A switch lever on a toy wagon needs a pivot that is also an electrical terminal. Datum: the top of the washer on which the lever lies; that washer's bore is 2.7.
- Above: the lever, 0.8 thick with a 3.8 hole, and a curved spring washer, bore 3.7 and 8 across, which must be held at 0.7 high to give 16 N. The lever must turn freely under that force.
- Below, all clamped tight: 3.35 mm of washers, insulators, deck and pickup leaf, then an M2.5 nut 2 mm high. The insulator's bore is 2.6.
- A cover lies 3.5 above datum.
- Fitted from above with a plain screwdriver.
- 0.1 A passes from leaf to lever. 10,000 a year.

Clamping the terminal tight and leaving the lever free calls for a shoulder. It is 3.6 mm across and 1.5 long: 0.8 for the lever and 0.7 for the spring washer. Screwed down hard, it sets the 16 N by itself, with nothing to adjust at the bench.

The thread is M2.5 and runs 6 mm below the shoulder. Stack and nut take 5.35, so 0.65 shows past the nut. The top 0.45 is left at the blank's 2.2 mm for the run-out, inside the washer's bore.

The head is 5.5 across, enough to cover the spring washer's bore, and only 1.3 high. Its top is then 2.8 above datum, 0.7 under the cover. A slot 0.6 wide and 0.75 deep takes the screwdriver. The screw is cold-headed steel with a rolled thread, nickel-plated to keep the contact faces clean.

CAD program (FreeCAD, mm):

```python
"""Lever screw."""

import FreeCAD as App
import Part
from FreeCAD import Vector

PIVOT_D = 3.6
WAVE_GAP = 0.7
LEVER_T = 0.8
CHEESE = {2.5: (4.5, 1.8, 0.6), 3: (5.5, 2, 0.8)}  # ISO 1207: head diameter, height, slot
SLOT_DEPTH, RUN_OUT, BLANK_D = 0.75, 0.45, 2.2


def slotted(body, top, width):
    slot = Part.makeBox(8, width, SLOT_DEPTH, Vector(-4, -width / 2, top - SLOT_DEPTH))
    return body.cut(slot)


def headed_screw(head, top, thread):
    """M2.5 below z = 0, under a slotted head."""
    crest = Part.makeCylinder(1.25, thread - RUN_OUT, Vector(0, 0, -thread))
    neck = Part.makeCylinder(BLANK_D / 2, RUN_OUT, Vector(0, 0, -RUN_OUT))
    body = head.multiFuse([neck, crest]).removeSplitter()
    return slotted(body, top, CHEESE[2.5][2])


def shoulder_screw(shoulder, thread, head_d, head_h):
    """The shoulder is screwed down tight, and sets the squeeze of a wave washer."""
    r, top = PIVOT_D / 2, shoulder + head_h
    head = Part.makeCylinder(head_d / 2, head_h, Vector(0, 0, shoulder))
    rim = [e for e in head.Edges if e.CenterOfMass.z > top - 0.01]
    head = head.makeFillet(0.4, rim)
    return headed_screw(head.fuse(Part.makeCylinder(r, shoulder)), top, thread)


LEVER_SCREW = (LEVER_T + WAVE_GAP, 6, 5.5, 1.3)

result = shoulder_screw(*LEVER_SCREW)
Part.show(result)
```
